Inside each rubber track of a sewer robot, a post ties the stainless chassis side to the track plate 108 mm further out, and backs the two M8 jack screws that push the idler's axle rearward to tension the belt. Taking the chassis face and the idler axle's height as datum, the jack screws run horizontally at 13 and 95 mm out, and the track plate has two 9 mm holes, 14 mm above and below that height. The belt can load the two screws with 2,900 N together; fore and aft, 29.6 mm is free between the last road roller and the idler when that is right forward. Everything stands in gritty sewage, and 80 are needed a year.

The post has to fill a 108 mm gap, take two pairs of M8 threads that cross, and fit a 29.6 mm space. A length of 25 x 50 mm flat bar in 304 does this with only a saw cut, and it welds to a stainless chassis.

The 25 mm depth leaves a little room to both wheels and gives each jack screw 25 mm of thread. The 50 mm height is set by the plate's screws. At 14 mm off the middle, they keep 6 mm of metal to the jack holes that pass between them, and 7 mm to the bar's edge.

Strength is no issue. Each jack's 1,450 N acts 13 mm from an end, which makes 19 N m, or about 4 MPa across the drilled section. The jack holes are drilled and tapped before welding: the chassis side reaches about 170 mm past the post both ways, and the inner hole runs only 13 mm from it, too close for a drill chuck. These screws merely push on the axle, so a slight pull from the heat does no harm. The two end threads are tapped after welding, so that heat doesn't pull them out of line with the plate's holes. They are blind, 17 mm deep.

CAD program (build123d, mm):

```python
"""Tension post. Z runs out from the chassis face, X rearward from the bar's middle, and Y is upright from the idler axle's height."""

import math
from collections import namedtuple
from build123d import *

POST = 25
TENSION_H = 50
TENSION_SCREWS = (-14, 14)
JACK_INSET = 13
PLATE_X = 176
SIDE_X = 60
SIDE_T = 8
TRACK_GAP = PLATE_X - SIDE_X - SIDE_T
PITCH = {2: 0.4, 3: 0.5, 4: 0.7, 5: 0.8, 6: 1, 8: 1.25, 10: 1.5}
DOWN = (0, 0, -1)
LEFT = (1, 0, 0)
ON_FLOOR = (Align.CENTER, Align.CENTER, Align.MIN)
Drilling = namedtuple("Drilling", "at along d depth pitch blind reamed")


def tapped(points, along, thread, depth, blind=False):
    d, pitch = thread if isinstance(thread, tuple) else (thread, PITCH[thread])
    return [Drilling(tuple(at), tuple(along), d, depth, pitch, blind, False) for at in points]


def core_d(hole):
    return round(hole.d - hole.pitch + 0.01, 1)


def facing(at, along, across=None):
    """A place whose z points along the given way."""
    return Location(Plane(at, x_dir=across, z_dir=along))


def broken(points):
    """The corners of a turned section; a third number chamfers that corner."""
    corners = []
    for before, point, after in zip([points[-1], *points], points, [*points[1:], points[0]]):
        for other in (before, after) if len(point) > 2 else (None,):
            share = point[2] / math.dist(point[:2], other[:2]) if other else 0
            corners.append(tuple(point[i] + (other[i] - point[i]) * share if other else point[i] for i in (0, 1)))
    return corners


def half_section(points):
    """A turned section of (radius, z) corners, to revolve about z."""
    return Face(Wire.make_polygon([(r, 0, z) for r, z in broken(points)]))


def drill(holes):
    """Cuts the holes. A blind one ends in the drill's point, three pitches past its thread."""
    tools = []
    for hole in holes:
        r, steps = hole.d / 2, [(0, 0), (hole.d / 2, 0), (hole.d / 2, hole.depth)]
        if hole.blind and hole.pitch:
            r = core_d(hole) / 2
            steps += [(r, hole.depth), (r, hole.depth + 3 * hole.pitch)]
        steps.append((0, steps[-1][1] + 0.6 * r * hole.blind))
        tools.append(Solid.revolve(half_section(steps), 360, Axis.Z).moved(facing(hole.at, hole.along)))
    for size in sorted({(h.d, h.along) for h in holes}):
        add([tool for tool, h in zip(tools, holes) if (h.d, h.along) == size], mode=Mode.SUBTRACT)


JACK_ZS = (JACK_INSET, TRACK_GAP - JACK_INSET)
TENSION_HOLES = tapped([(0, y, TRACK_GAP) for y in TENSION_SCREWS], DOWN, 8, 17, True) + tapped([(-POST / 2, 0, z) for z in JACK_ZS], LEFT, 8, POST)
height = TENSION_H
holes = TENSION_HOLES

with BuildPart() as bar:
    Box(POST, height, TRACK_GAP, align=ON_FLOOR)
    drill(holes)

result = bar.part
```
